Please design the pin on which a plier jaw swings in its handle. The jaw is 9.8 mm thick with a 6.0 mm hole. It sits between two 2 mm cheeks that measure 14.3 mm over the outside and also have 6.0 mm holes.

The pin goes in from below once jaw and handle are together. A bought M3 x 5 screw with a 9.5 mm head closes it from above; that screw must be done up firmly, yet the jaw has to turn freely through 18°. A mechanic needs some way to hold the pin while tightening. The screw has a short plain end to its thread, just under the head.

The worst load is 2,000 N from the jaw, shared by the two cheeks. Quantity: 20,000 a year, two per tool.

The screw has to be tight while the joint stays loose, so the screw must seat on the pin and not on the cheek. The shank is therefore 14.6 mm long under its head, 0.3 mm more than the handle's width.

It is 5.9 mm across, for 0.1 mm of play in each hole. The two fits add up to 0.2 mm between jaw and handle, which is accepted. With 1,000 N at each cheek, bending in the middle is about 190 MPa, within reach of C10C. That steel cold-heads cheaply at this volume. Drilling, tapping and nickel plating follow.

The end is drilled 2.5 mm to a depth of 8 mm and tapped M3 to 6 mm, leaving a wall of 1.45 mm. A counterbore 3.2 mm wide and 0.8 mm deep clears the end of the screw's thread, so its head seats fully. The domed head is 9.5 mm by 1.8 mm, with a 1 mm slot for a screwdriver.

The model, in CadQuery:

```python
"""Pivot sleeve, the pin of the jaw. Drawn head up, with z = 0 under the head; in the pliers the head is below and the tapped end on top."""

import math

import cadquery as cq

pivot_d = 6
pin_play, side_play = 0.1, 0.25
jaw_t = 9.8  # ground from 10 mm plate
sheet_t = 2
inside_w = jaw_t + 2 * side_play
handle_w = inside_w + 2 * sheet_t
pivot_head = (9.5, 1.8)
head_rim, head_edge = 0.6, 0.3
screw_d = 3
sleeve_l = handle_w + 0.3  # the screw tightens on the sleeve, not on the cheeks
sleeve_thread, sleeve_drill_d, sleeve_drill_depth = 6, 2.5, 8
runout_d, runout_depth = 3.2, 0.8  # clears the end of the screw's thread
driver_slot_w, driver_slot_depth = 1, 0.9


def domed(head, shank):
    """A low domed head on z = 0; shank: corners (r, z) from under the head down to the axis."""
    r, high = head[0] / 2, head[1]
    rise = high - head_rim
    dome_r = (r * r + rise * rise) / (2 * rise)
    dome_mid = (r / 2, high - dome_r + math.sqrt(dome_r**2 - (r / 2) ** 2))
    return (
        cq.Workplane("XZ")
        .moveTo(0, high)
        .threePointArc(dome_mid, (r, head_rim))
        .polyline([(r, head_edge), (r - head_edge, 0), *shank], includeCurrent=True)
        .close()
        .revolve(360, (0, 0), (0, 1))
    )


def sleeve_shank():
    r = (pivot_d - pin_play) / 2
    return [(r, 0), (r, 0.2 - sleeve_l), (r - 0.2, -sleeve_l), (0, -sleeve_l)]


sleeve_end = cq.Workplane("XY", origin=(0, 0, -sleeve_l))
driver_slot = cq.Workplane("XY", origin=(0, 0, pivot_head[1] - driver_slot_depth)).box(
    pivot_head[0], driver_slot_w, driver_slot_depth, centered=(True, True, False)
)

result = (
    domed(pivot_head, sleeve_shank())
    .cut(sleeve_end.circle(runout_d / 2).extrude(runout_depth))
    .cut(sleeve_end.circle(screw_d / 2).extrude(sleeve_thread))
    .cut(sleeve_end.circle(sleeve_drill_d / 2).extrude(sleeve_drill_depth))
    .cut(driver_slot)
)
```
